- Under the belly of a pool robot a channel leads dirt from both sides to the middle. This part is its floor, and it also keeps two rollers in their bearings.
- Datum: pool floor z = 0, robot's middle x = y = 0; belly at z = 16.
- Channel: along x, 20 mm wide between ribs 1.7 mm thick.
- Rollers: 50 mm across, 240 long, axes at y = ±40, z = 28. Their 8 mm pins lie at x = ±124 to ±126 in slots open below.
- Side flaps: soft, 2.5 mm thick, screwed on below this part with 3.5 mm screws at (±138, ±21) and 12 mm washers. They must be held firmly but not crushed.
- Ports from the side flaps: x = ±127 to ±143.5, y = ±15.
- Scraping on the pool floor, grit; 20,000 a year.

The side flaps' four screws already pass here, so I let them hold the cover too, and the rollers come out with the same screwdriver.

It is a flat ABS moulding, 2.5 mm thick and 292 mm long, flush with the belly. The middle strip is 24.4 mm wide: enough to cover the channel and its ribs, and still 4.4 mm clear of the rollers. At both ends it widens into arms that reach past the roller axes. A small upright on each arm enters the bearing slot and stops 0.3 mm below the pin, so the roller turns freely but can't drop out.

Round each screw a 6.2 mm collar stands 2.2 mm down through the soft flap. The washer lands on the collar after squeezing the flap by 0.3 mm, so tightening can't crush it. Parted at its underside, the cover needs no slides.

The model, in FreeCAD:

```python
"""Duct cover. The floor of the side flaps' duct. Its arms shut the rollers' bearings."""

import math
import FreeCAD as App
import Part
from FreeCAD import Vector

WALL = 2.5
RIB_DRAFT = 0.6
RIB = 1.7  # at its tip
CLEAR = {2.9: 3.2, 3.5: 3.8, 4.2: 4.5}
BELLY = 16
CHASSIS_HALF = 150
CHANNEL_HALF = 10
DUCT_STRIP = CHANNEL_HALF + RIB + 0.5
ROLLER_Y = 40
ROLLER_Z = 28
ROLLER_PIN = 8
ROLLER_RIB_X = 124
WING_SCREW = (138, 21)
WING_PORT = (127, 143.5, 15)
WING_COLLAR = 6.2
WING_SQUEEZE = 0.3
CORNERS = [(1, 1), (-1, 1), (-1, -1), (1, -1)]
SIDES = [0, 180]


def tan(angle):
    return math.tan(math.radians(angle))


def four(x, y):
    return [Vector(a * x, b * y, 0) for a, b in CORNERS]


def upright(shape):
    """The edges that run through the plate's thickness."""
    return [e for e in shape.Edges if e.BoundBox.ZLength > WALL / 2]


def block(x0, x1, y0, y1, tip, root, draft=RIB_DRAFT):
    """A rib of this size at its tip, which grows by its draft down toward root."""
    grow = (tip - root) * tan(draft)
    # a wedge narrows along Y, so it is stood up about X
    wedge = Part.makeWedge(x0 - grow, 0, -y1 - grow, -y1, x0,
                           x1 + grow, tip - root, -y0 + grow, -y0, x1)
    wedge.rotate(Vector(0, 0, 0), Vector(1, 0, 0), 90)
    return wedge.translated(Vector(0, 0, root))


def pin(d, z0, z1):
    return Part.makeCylinder(d / 2, z1 - z0, Vector(0, 0, z0))


floor, end, (x0, x1, port) = BELLY + WALL, CHASSIS_HALF - 4, WING_PORT
neck, arm, pad = ROLLER_RIB_X - 0.5, ROLLER_Y + 7, WING_SCREW[1] + 6

quarter = [(end, pad), (neck + 9, arm), (neck, arm), (neck, DUCT_STRIP)]
points = []
for a, b in CORNERS:
    points += [Vector(a * x, b * y, BELLY) for x, y in quarter[::a * b]]
plan = Part.Face(Part.makePolygon(points + points[:1]))
cover = plan.extrude(Vector(0, 0, WALL))
cover = cover.makeFillet(2, [e for e in upright(cover) if abs(e.CenterOfMass.y) > pad - 1])
cover = cover.makeFillet(4, [e for e in upright(cover)
                             if abs(abs(e.CenterOfMass.y) - DUCT_STRIP) < 0.01
                             and abs(e.CenterOfMass.x) > neck - 1])

opening = Part.makeBox(x1 - x0, 2 * port, WALL, Vector(x0, -port, BELLY))
opening = opening.makeFillet(3, upright(opening))
cover = cover.cut([opening.rotated(Vector(0, 0, 0), Vector(0, 0, 1), side) for side in SIDES])

rib = block(-1.2, 1.2, -3.8, 3.8, ROLLER_Z - ROLLER_PIN / 2 - 0.3, floor)
collar = pin(WING_COLLAR, BELLY - WALL + WING_SQUEEZE, BELLY)
hole = pin(CLEAR[3.5], BELLY - WALL, floor)
ribs = [rib.translated(p) for p in four(ROLLER_RIB_X + RIB / 2 + 0.2, ROLLER_Y)]
collars = [collar.translated(p) for p in four(*WING_SCREW)]
cover = cover.multiFuse(ribs + collars)
cover = cover.cut([hole.translated(p) for p in four(*WING_SCREW)])

result = cover.removeSplitter()
Part.show(result)
```
